- Holds a 74 g battery pack down in a robot that gets turned over and falls from 0.7 m.
- Datum: midway between two support posts, on their top faces, z up. The posts are 4.4 mm across, at x ±25, y 0. Each has a 1.75 mm pilot hole, 7 mm deep, for a thread-forming screw of 2.2 x 8 mm with a 4.2 mm head.
- Pack: 35 mm wide in x, 52 mm long in y, top at z 13.5. A 30 x 14 mm foam pad on it is squeezed from 4 to 2.9 mm.
- Walls round the pack's ends leave 29 mm free along y for anything that reaches down beside it.
- A circuit board lies at z 18 beyond y 11, where |x| exceeds 18.2.
- Four flat leads come from the -y end and cross the pack: two 3.6 mm wide, one 4.6 and one 7.5. They must stay in order, yet lift out by hand.
- 2,000 a year.

The pack has to come out for replacement, so the bridge is a hat-shaped strap that two screws release. It is moulded in ABS, 1.6 mm thick and 16 mm wide across the span.

The span's underside is at z 16.4: the pack's top at 13.5 plus 2.9 mm of squeezed foam. The foam holds the pack without hard contact and leaves the cells room to swell. The legs clear the pack by more than 0.6 mm and lean out by 3°, so that the mould releases them.

A T-shaped cleat grows from the span toward the incoming leads. They slip in through a 3 mm mouth at each tip, then lie in an 8 mm slot, under the bar and over the span, two on each side of the stem. The cleat lies level with the span, so it needs no slide. Whether the thin span holds the pack in an upside-down fall must be tested.

The part in FreeCAD (millimetres):

```python
"""Battery bridge."""

import FreeCAD as App
import Part
from FreeCAD import Vector
from math import radians, tan

WALL = 2
DRAFT = 1
KEEL_Z = 12
FLOOR_Z = KEEL_Z + WALL
SMALL_CLEAR = 2.5
BATTERY_W = 35
BATTERY_H = 20.5
BATTERY_PLAY = 0.5
PAD_FITTED = 2.9
BRIDGE_W, BRIDGE_SCREW_X, BRIDGE_FOOT_Z, BRIDGE_T, BRIDGE_LEAN, BRIDGE_BEND_R = 16, 25, 21, 1.6, 3, 0.8
CLEAT_L, CLEAT_W, CLEAT_SLOT, CLEAT_MOUTH = 35, 4, 8, 3  # a T on the bridge holds the leads from the front
BRIDGE_Z = FLOOR_Z + BATTERY_H + PAD_FITTED  # underside of the span


def slope(degrees):
    return tan(radians(degrees))


BRIDGE_SCREWS = [(-BRIDGE_SCREW_X, 0), (BRIDGE_SCREW_X, 0)]


def slab(width, length, z0, z1, draft=DRAFT * 0.6):
    """A rib or groove that is width x length at z0 and widens toward z1."""
    more = 2 * abs(z1 - z0) * slope(draft)
    wires = []
    for w, l, z in [(width, length, z0), (width + more, length + more, z1)]:
        x, y = w / 2, l / 2
        wires.append(Part.makePolygon([Vector(-x, -y, z), Vector(x, -y, z), Vector(x, y, z), Vector(-x, y, z), Vector(-x, -y, z)]))
    return Part.makeLoft(wires, True, True)


def bridge_line(up=0):
    """The bridge's underside (x, z), or its top with up = its thickness; z = 0 under the feet."""
    span, height, foot = BATTERY_W / 2 + BATTERY_PLAY + up, BRIDGE_Z - BRIDGE_FOOT_Z, BRIDGE_SCREW_X + 3
    half = [(span, height + up), (span + height * slope(BRIDGE_LEAN), up), (foot, up)]
    return [(-x, z) for x, z in half[::-1]] + half


def make_battery_bridge():
    hat = [Vector(x, -BRIDGE_W, z) for x, z in bridge_line() + bridge_line(BRIDGE_T)[::-1]]
    bridge = Part.Face(Part.makePolygon(hat + hat[:1])).extrude(Vector(0, 2 * BRIDGE_W, 0))
    bends = [e for e in bridge.Edges if e.BoundBox.YLength > BRIDGE_W and abs(e.CenterOfMass.x) < BRIDGE_SCREW_X]
    bridge = bridge.makeFillet(BRIDGE_BEND_R, bends)
    bridge = bridge.common(slab(3 * BRIDGE_SCREW_X, BRIDGE_W, BRIDGE_Z - BRIDGE_FOOT_Z + BRIDGE_T, 0, BRIDGE_LEAN))

    # the leads slip in at its tips, and lie under its bar and over the span
    bar_y = -BRIDGE_W / 2 - CLEAT_SLOT - CLEAT_W
    tip_y = bar_y + CLEAT_W + CLEAT_SLOT - CLEAT_MOUTH
    half = [
        (CLEAT_L / 2, bar_y),
        (CLEAT_L / 2, tip_y),
        (CLEAT_L / 2 - CLEAT_W / 2, tip_y),
        (CLEAT_L / 2 - CLEAT_W / 2, bar_y + CLEAT_W),
        (CLEAT_W / 2, bar_y + CLEAT_W),
        (CLEAT_W / 2, bar_y + CLEAT_W + CLEAT_SLOT + 1),
    ]
    outline = [Vector(x, y, BRIDGE_Z - BRIDGE_FOOT_Z) for x, y in half + [(-x, y) for x, y in half[::-1]]]
    cleat = Part.Face(Part.makePolygon(outline + outline[:1])).extrude(Vector(0, 0, BRIDGE_T))
    cleat = cleat.makeFillet(0.8, [e for e in cleat.Edges if e.BoundBox.ZLength > BRIDGE_T / 2])
    bridge = bridge.fuse(cleat).removeSplitter()

    for x, y in BRIDGE_SCREWS:
        bridge = bridge.cut(Part.makeCylinder(SMALL_CLEAR / 2 + 0.1, BRIDGE_T + 2, Vector(x, y, -1)))
    return bridge


result = make_battery_bridge()
Part.show(result)
```
